Sheets for a magnet rotor's core: 270,000 a year, 90 to a motor, in a stack of 225 mm.

The stack sits on a shaft seat of 33.9 with a keyway 8 wide, whose flat floor lies 15.5 from the axis. It is centred in a fixture and bonded. Around it stand six columns of ferrite magnets. Each magnet covers 54°, with an inner radius of 29.04, and is glued on; the columns must be evenly spaced, with one gap in line with the keyway, because the rotor is magnetised in a fixture that is clocked by the shaft.

The core carries the magnets' return flux, which turns with the rotor and so hardly changes. The gap field is 0.31 T at 38 mm radius. Peak torque is 36 N m at 2,000 rpm, and the rotor runs near 95 °C.

Steady flux causes little eddy loss, so the sheets can be thick and of plain steel. DC01 of 2.5 mm fills the core with 90 sheets, and a progressive die cuts the bore with its tab, then the rim.

The outside is 58. Six nibs, 2.6 wide and 1.2 high, stand in the 6° gaps between the magnets. Each gap is 3.0 mm wide at that radius, so the nibs space the columns with 0.2 mm on either side.

The bore is 34.1, which leaves 0.1 all round for the bond. A tab 7.8 wide, in line with one of the nibs, enters the keyway and sets the angle. Each sheet passes on 36 / 90 = 0.4 N m, or about 25 N at the tab if the bond gave nothing.

Half a pole's flux is 0.31 T over 17.9 mm. In the 12 mm of iron between bore and rim that is about 0.5 T, far from saturation.

The part in CadQuery (millimetres):

```python
"""Rotor lamination."""

import cadquery as cq

POLES = 6
POLE_PITCH = 360 / POLES
CORE_D, CORE_BORE, NIB_W, NIB_H = 58, 34, 2.6, 1.2
BOND_PLAY = 0.2  # the core is centred in a fixture and bonded to its seat
CORE_SHEET_T = 2.5  # the rotor's flux is steady, so its sheets can be thick
DRIVE_KEY_W = 8
DRIVE_KEY_DEPTH = 1.5
GLUE_FIT = 0.1
SEAT_D = CORE_BORE - GLUE_FIT

lamination = (
    cq.Workplane("XY")
    .circle(CORE_D / 2)
    .circle((SEAT_D + BOND_PLAY) / 2)
    .extrude(CORE_SHEET_T)
    .polarArray(CORE_D / 2, POLE_PITCH / 2, 360, POLES)  # nibs space the magnets
    .rect(2 * NIB_H, NIB_W)
    .extrude(CORE_SHEET_T)
    .pushPoints([(0, CORE_BORE / 2)])  # the tab drives in the shaft's keyway
    .rect(DRIVE_KEY_W - BOND_PLAY, 2 * (DRIVE_KEY_DEPTH - BOND_PLAY))
    .extrude(CORE_SHEET_T)
)

result = lamination
```
